- Carries an 80 g obstacle sensor behind a window in a 3 mm steel cover.
- The window is 54 mm wide and 32 mm high, with 6 mm corners. Datum: the middle of its sill, at the cover's outer face.
- The cover has two M4 threads, 12.5 mm either side and 10 mm below the sill, reached from outside.
- The sensor is 40 mm wide, 54 mm deep and 24 mm high. Two M4 threads in its underside are 12 mm either side of the middle, and must lie 36 mm behind the datum.
- It has to look out freely and be changed without removing the cover.
- Workshop dust, some damp and passing boots. 120 a year.

If the sensor is to come out through the window, its support must hook over the sill from outside. One bend does that: a lip on the cover's face and a shelf reaching inward.

The shelf's underside is 2 mm above the sill. With a 2 mm inner bend radius, the curve ends just at the sill and doesn't foul the cover's edge. The sensor then stands from 4 to 28 mm up in a window of 32.

A width of 43 mm supports the 40 mm body and still clears the window's rounded corners. The shelf runs 66 mm in, past the sensor's back at 63. The lip drops 18 mm, which leaves metal below its screws.

DC01 sheet of 2 mm is ample for 80 g and bends cleanly. It's laser-cut with four 4.5 mm holes, bent once and zinc-plated.

CAD program (CadQuery, mm):

```python
"""Sensor bracket."""

import cadquery as cq

SIDES = (-1, 1)
CLEAR = {3: 3.4, 4: 4.5, 5: 5.5, 6: 6.6, 8: 9, 10: 11, 12: 13.5, 16: 17.5, 20: 22}
BRACKET_T, BRACKET_R, BRACKET_LIP, BRACKET_SCREW_Z, BRACKET_SCREW_EDGE = 2, 2, 18, -10, 9
SENSOR_BRACKET_W = 43
BRACKET_DEPTH, DEVICE_Y, DEVICE_SCREW_X = 66, 36, 12
SHELF_TOP = BRACKET_R + BRACKET_T

DEVICE_SCREWS = [(s * DEVICE_SCREW_X, DEVICE_Y) for s in SIDES]
width = SENSOR_BRACKET_W

# The bent strip: shelf, bend and hanging lip
part = (
    cq.Workplane("YZ")
    .moveTo(BRACKET_DEPTH, SHELF_TOP)
    .lineTo(BRACKET_R, SHELF_TOP)
    .tangentArcPoint((-BRACKET_T, 0), relative=False)
    .lineTo(-BRACKET_T, -BRACKET_LIP)
    .lineTo(0, -BRACKET_LIP)
    .lineTo(0, 0)
    .tangentArcPoint((BRACKET_R, BRACKET_R), relative=False)
    .lineTo(BRACKET_DEPTH, BRACKET_R)
    .close()
    .extrude(width / 2, both=True)
)

# Bracket screws through the lip
part = (
    part.copyWorkplane(cq.Workplane("XZ", origin=(0, -BRACKET_T, 0)))
    .pushPoints([(s * (width / 2 - BRACKET_SCREW_EDGE), BRACKET_SCREW_Z) for s in SIDES])
    .hole(CLEAR[4], BRACKET_T)
)

# Device screws through the shelf
part = (
    part.copyWorkplane(cq.Workplane("XY", origin=(0, 0, SHELF_TOP)))
    .pushPoints(DEVICE_SCREWS)
    .hole(CLEAR[4], BRACKET_T)
)

result = part
```
